The lid of a storage chest doubles as a seat, and a sitter's weight near the back must not go through the hinges. A prop under each hinge takes it to the chest floor.

- Floor to underside of the hinge leaves: 320.5 mm.
- The chest back's inner face is the datum. The hinge pin runs 34 mm ahead of it, and the leaves reach 24 mm either side of the pin.
- Leaf screws sit 14 mm either side of the hinge's middle, with heads 6 mm across.
- The chest back has holes for 3.5 mm screws on the prop's centre line, 80 and 240 mm above the floor. The screws reach 24 mm past the inner face.
- Load: up to 1000 N on one leaf.
- It stands among shoes, so it should take little room.
- Three to a chest, 18,000 a year.

The prop must reach under both leaves, which end 58 mm from the chest back, and pass between screw heads that leave 22 mm free. A 16 mm board set edge-on to the back does both. I make it 64 mm deep, 6 mm past the leaves.

MDF is strong enough. A front leaf bears on about 23 × 16 mm, so 1000 N gives 2.7 MPa.

It is 320.5 mm long, so that the leaves rest on it with the lid shut. The piece is simply sawn to size and painted. Two 2.5 mm pilots, 24.5 mm deep, take the screws from behind. I bore the same pair in the other long edge too, so the buyer can't fit it the wrong way round.

CAD program (OpenSCAD, mm):

```openscad
/* Seat post, drawn lying flat: x runs toward the chest back, y up the post, and the origin is the middle of its lower face. */

$fn = 96;

T = 16;                             // painted MDF
SEAT_H = 414;
PLINTH_H = 60;
FLOOR_Z = PLINTH_H + T;
RIM_Z = SEAT_H - T;
WALL_H = RIM_Z - FLOOR_Z;
LEAF_T = 1.5;
POST_D = 64;
POST_H = WALL_H - LEAF_T;           // a post stands under both leaves of each hinge
PILOT = [[3, 2.1], [3.5, 2.5], [4, 2.8]];
BOARD_SCREW = [3.5, 40];
POST_SCREW_ZS = [-80, 80];
PILOT_DEPTH = BOARD_SCREW[1] + 0.5 - T;     // the screw passes through the back first
eps = 0.01;

module post() {
    difference() {
        translate([-POST_D / 2, -POST_H / 2, 0])
            cube([POST_D, POST_H, T]);

        for (edge = [1, -1], z = POST_SCREW_ZS)     // bored in both edges, so that it fits either way round
            translate([edge * (POST_D / 2 - PILOT_DEPTH), z, T / 2])
                rotate([0, edge * 90, 0])
                    cylinder(d = lookup(BOARD_SCREW[0], PILOT), h = PILOT_DEPTH + eps);
    }
}

post();
```
